While a vacuum pump runs, oil at up to 3 bar holds its inlet valve open, and at a stop a spring shuts it; this part links oil, spring and valve disc over a stroke of 10 mm. Heights count from the floor of an upright 18 mm cylinder with the valve shut: the spring, 11 mm across, stands on the floor and pushes up at 30 mm with 17 N, or 30 N when open; a 7 mm oil hole enters the wall at 27 mm; a guide with an 8 mm bore and an O-ring closes the cylinder at 33 mm; and a 3 mm disc with a 6 mm hole sits at 55.2 mm, under a 2 mm rubber seal that a washer and M4 lock nut must squeeze to 1.8 mm. Air at case pressure fills the space underneath, damp gas under vacuum surrounds the upper end, and 600 are needed a year.

Everything here is round and on one axis, so piston and stem are turned in one piece from 20 mm bar. Stainless 303 cuts freely and stands damp gas.

Oil acts on the ring between the 18 mm bore and the 8 mm stem, 204 mm². The spring's 30 N and 6 N of air pressure on the stem need 36 / 204 = 0.18 MPa, or 1.8 bar, well under the 3 bar available.

The spring ends at the height of the oil hole. Its 18 mm deep pocket therefore runs up into a crown of only 15 mm diameter, which leaves a 1.5 mm ring for the oil. Piston and stem each have 0.04 mm of clearance on diameter.

The 5.9 mm neck is 4.8 mm long: 3 mm for the disc and 1.8 mm for the seal. The washer stops on its shoulder, so the nut can't crush the rubber. A slot in the tip takes a screwdriver, because a round piston would turn with the nut.

CAD program (OpenSCAD, mm):

```openscad
// Valve piston. z counts from its underside, which is 12 mm above the cylinder's floor with the valve shut.
// VALVE_SEAT, DISC_Z and PISTON_Z count from the pump's shaft, 49 mm below that floor.

$fn = 96;

CYLINDER_D = 18;
VALVE_SEAT = 109;
DISC_T = 3;
DISC_HOLE = 6;
DISC_SEAL_SET = 1.8;
WASHER_T = 1.5;
DISC_Z = VALVE_SEAT - DISC_SEAL_SET - DISC_T;
STEM_D = 8;
STEM_THREAD = 4;
STEM_SLOT = [1, 1.5];
PISTON_Z = 61;
PISTON_T = 11.5;
CROWN_D = 15;
CROWN_H = 20;
PISTON_BORE = 11.5;
PISTON_POCKET = 18;

STEM_L = DISC_Z - PISTON_Z;
STEM_NECK = VALVE_SEAT - PISTON_Z;
STEM_TIP = 56.5;
STEM_RELIEF_D = 3;

PISTON = [
    [STEM_D - 0.6, STEM_L],
    [STEM_D - 0.04, STEM_L - 1],
    [STEM_D - 0.04, CROWN_H],
    [CROWN_D, CROWN_H],
    [CROWN_D, PISTON_T],
    [CYLINDER_D - 0.04, PISTON_T],
    [CYLINDER_D - 0.04, 0]
];
STEM_END = [
    [STEM_THREAD - 0.8, STEM_TIP],
    [STEM_THREAD, STEM_TIP - 0.4],
    [STEM_THREAD, STEM_NECK + WASHER_T],
    [STEM_RELIEF_D, STEM_NECK + WASHER_T],
    [STEM_RELIEF_D, STEM_NECK],
    [DISC_HOLE - 0.1, STEM_NECK],
    [DISC_HOLE - 0.1, STEM_L]
];

eps = 0.01;

// A solid of revolution about z from [diameter, z] corners.
module turned(profile) {
    rotate_extrude()
        polygon([for (c = profile) [c[0] / 2, c[1]]]);
}

module piston() {
    difference() {
        turned(concat([[0, STEM_TIP]], STEM_END, PISTON, [[0, 0]]));

        translate([0, 0, -eps])
            cylinder(d = PISTON_BORE, h = PISTON_POCKET + eps);

        // a screwdriver holds it against the nut
        translate([-STEM_D / 2, -STEM_SLOT[0] / 2, STEM_TIP - STEM_SLOT[1]])
            cube([STEM_D, STEM_SLOT[0], STEM_SLOT[1] + eps]);
    }
}

piston();
```
